If a robot's shoulder runs past either end of its 240° swing, this piece on the upper arm's inner side must absorb 1,500 J without putting more than about 50 kN on the arm, and it may be scrapped afterwards. With the shoulder axis as datum, the arm offers a flat seat with two M12 threads 195 mm out, 12 mm to each side of a radial mid-line. At each end of travel a fixed dog, 24 mm wide and reaching from 149 to 214 mm radius, stands with its centre line 32° from that mid-line and its top 2 mm from the seat's plane; first contact should come about 1° later. The place is hosed daily; 1,200 a year.

A spring would return the energy and peak at twice its mean force. A soft steel ring that flattens holds a far more even force, so there is one ring for each dog.

Each ring is 66 mm outside, 46 inside and 20 thick, centred at 190 mm radius, 17° from the mid-line. With S355 flowing at 500 MPa, a 10 mm wall bends plastically at 500 × 20 × 10² / 4 = 250 N m, so crushing starts at 4 × 250 / 0.028 = 36 kN. Absorbing 1,500 J at a mean of 38 kN takes 39 mm, which the 46 mm bore allows.

A 28 mm wide web runs from each ring along the line of its blow, and that line passes through a screw, so the blow hardly turns the piece. The heads sink into 12.5 mm counterbores.

The outline is flat, so a laser cuts it from plate. It is left unhardened, since it has to yield, and is painted against rust.

CAD program (build123d, mm):

```python
"""Stop buffer."""

import math
from collections import namedtuple
from build123d import *

Z = Vector(0, 0, 1)
LEAD_IN = 0.5
CLEARANCE = {3: 3.4, 4: 4.5, 5: 5.5, 6: 6.6, 8: 9, 10: 11, 12: 13.5, 16: 18}
COUNTERBORE = {3: 6.5, 4: 8, 5: 9.5, 6: 12, 8: 15, 10: 18, 12: 20, 16: 34}
Buffer = namedtuple("Buffer", "radius spread ring bore web thick screw screw_at")
J2_BUFFER = Buffer(190, 17, 66, 46, 28, 20, 12, 12.5)


def frame(at, up, ahead=None):
    """A place with its Z along up."""
    return Plane(origin=at, z_dir=up, x_dir=ahead).location


def polar(radius, angle, about=(0, 0)):
    return about[0] + radius * math.cos(math.radians(angle)), about[1] + radius * math.sin(math.radians(angle))


def on_level(z, spots):
    return [Vector(s[0], s[1], z) for s in spots]


def grown(circles, by):
    return [(u, v, r + by) for u, v, r in circles]


def round_about(spots, radius):
    return [(u, v, radius) for u, v in spots]


def outline(circles):
    """The face that a band round the circles encloses."""
    if len(circles) == 1:
        return Face(Wire.make_circle(circles[0][2], Plane((*circles[0][:2], 0))))
    if sum(a[0] * b[1] - a[1] * b[0] for a, b in zip(circles, circles[1:] + circles[:1])) < 0:
        circles = circles[::-1]
    pairs = list(zip(circles, circles[1:] + circles[:1]))
    normals = [math.degrees(math.atan2(b[1] - a[1], b[0] - a[0]) - math.acos((a[2] - b[2]) / math.dist(a[:2], b[:2]))) for a, b in pairs]
    edges = []
    for (a, b), before, after in zip(pairs, normals[-1:] + normals, normals):
        edges.append(Edge.make_three_point_arc(*(polar(a[2], angle, a) for angle in (before, before + (after - before) % 360 / 2, after))))
        edges.append(Edge.make_line(polar(a[2], after, a), polar(b[2], after, b)))
    return Face(Wire(edges))


def half_section(profile):
    """The face to revolve about Z, from corners (diameter, z); a third number chamfers that corner."""
    spots, rim = [Vector(c[0] / 2, 0, c[1]) for c in profile], []
    for corner, before, here, after in zip(profile, spots[-1:] + spots, spots, spots[1:] + spots):
        rim += [here + (other - here).normalized() * corner[2] for other in (before, after)] if len(corner) > 2 else [here]
    return Face(Wire.make_polygon(rim))


Cut = namedtuple("Cut", "kind up spots d depth above extra", defaults=(0, 0, 0, None))
OUTLINED = ("recess", "groove", "slot")


def bored(up, spots, d, depth):
    return Cut("bore", up, spots, d, depth)


def drilled(up, spots, d, depth):
    return Cut("drill", up, spots, d, depth)


def pilot_hole(cut):
    """Diameter and full depth of the drilling for a hole."""
    if cut.kind == "tap":
        return round((cut.d - cut.extra) * 20) / 20, cut.depth + 3 * cut.extra
    return (cut.d - 0.2, cut.depth + 1.5) if cut.kind == "ream" else (cut.d, cut.depth)


def cut_away(cut):
    """What one feature takes off, about its own mouth."""
    with BuildPart() as chip:
        if cut.kind in OUTLINED:
            local = [Plane(frame(cut.spots[0], cut.up)).to_local_coords(s) for s in cut.spots]
            circles = [(s.X, s.Y, r) for s, r in zip(local, cut.extra)]
            if cut.kind == "recess":
                extrude(outline(circles), cut.above, Z)
            elif cut.kind == "slot":
                extrude(outline(circles), cut.depth, -Z)
            else:
                extrude(outline(grown(circles, cut.d)) - outline(circles), cut.depth, -Z)
            return chip.part
        if cut.kind == "face":
            inner = [(0, cut.depth), (cut.d, cut.depth, 2 * LEAD_IN), (cut.d, 0)] if cut.d else [(0, 0)]
            profile = [*inner, (cut.extra, 0), (cut.extra, cut.above), (0, cut.above)]
        elif cut.kind == "seat":
            profile = [(0, 0), (cut.d + 2 * LEAD_IN, 0), (cut.d, -LEAD_IN), (cut.d, -cut.depth), (0, -cut.depth)]
        elif cut.kind in ("bore", "undercut"):
            profile = [(0, cut.above), (cut.d, cut.above), (cut.d, -cut.depth), (0, -cut.depth)]
        else:
            d, depth = pilot_hole(cut)
            below = [(d, -cut.depth), (d, -depth)] if depth > cut.depth else []
            profile = [(0, 0), (cut.d, 0), (cut.d, -cut.depth), *below, (0, -depth - 0.3 * d)]
        revolve(half_section(profile), Axis.Z)
    return chip.part


def machine(cuts):
    """Takes the features off the part that is being built, one after the other."""
    for cut in cuts:
        chip = cut_away(cut)
        with Locations([frame(s, cut.up) for s in (cut.spots[:1] if cut.kind in OUTLINED else cut.spots)]):
            add(chip, mode=Mode.SUBTRACT)


def buffer_apex(buffer):
    """Where the lines of both blows cross."""
    return buffer.radius / math.cos(math.radians(buffer.spread)), 0


def buffer_holes(buffer):
    return [polar(buffer.screw_at, sign * (90 + buffer.spread), buffer_apex(buffer)) for sign in (1, -1)]


def buffer_grip(buffer):
    return buffer.thick - buffer.screw - 0.5


def buffer_cuts(buffer):
    holes, grip = buffer_holes(buffer), buffer_grip(buffer)
    return [bored(Z, on_level(buffer.thick, holes), COUNTERBORE[buffer.screw], buffer.thick - grip), drilled(Z, on_level(grip, holes), CLEARANCE[buffer.screw], grip + 1)]


def buffer_blank(buffer):
    rings = [polar(buffer.radius, sign * buffer.spread) for sign in (1, -1)]
    with BuildPart() as blank:
        with BuildSketch() as plan:
            add([outline(round_about([ring, buffer_apex(buffer)], buffer.web / 2)) for ring in rings])
            with Locations(*rings):
                Circle(buffer.ring / 2)
            fillet([v for v in plan.vertices() if any(abs(math.dist((v.X, v.Y), ring) - buffer.ring / 2) < 0.01 and abs(v.Y) < abs(ring[1]) - 1 for ring in rings)], buffer.web / 5)
            with Locations(*rings):
                Circle(buffer.bore / 2, mode=Mode.SUBTRACT)
        extrude(amount=buffer.thick)
    return blank.part


buffer = J2_BUFFER

with BuildPart() as piece:
    add(buffer_blank(buffer))
    machine(buffer_cuts(buffer))

result = piece.part
```
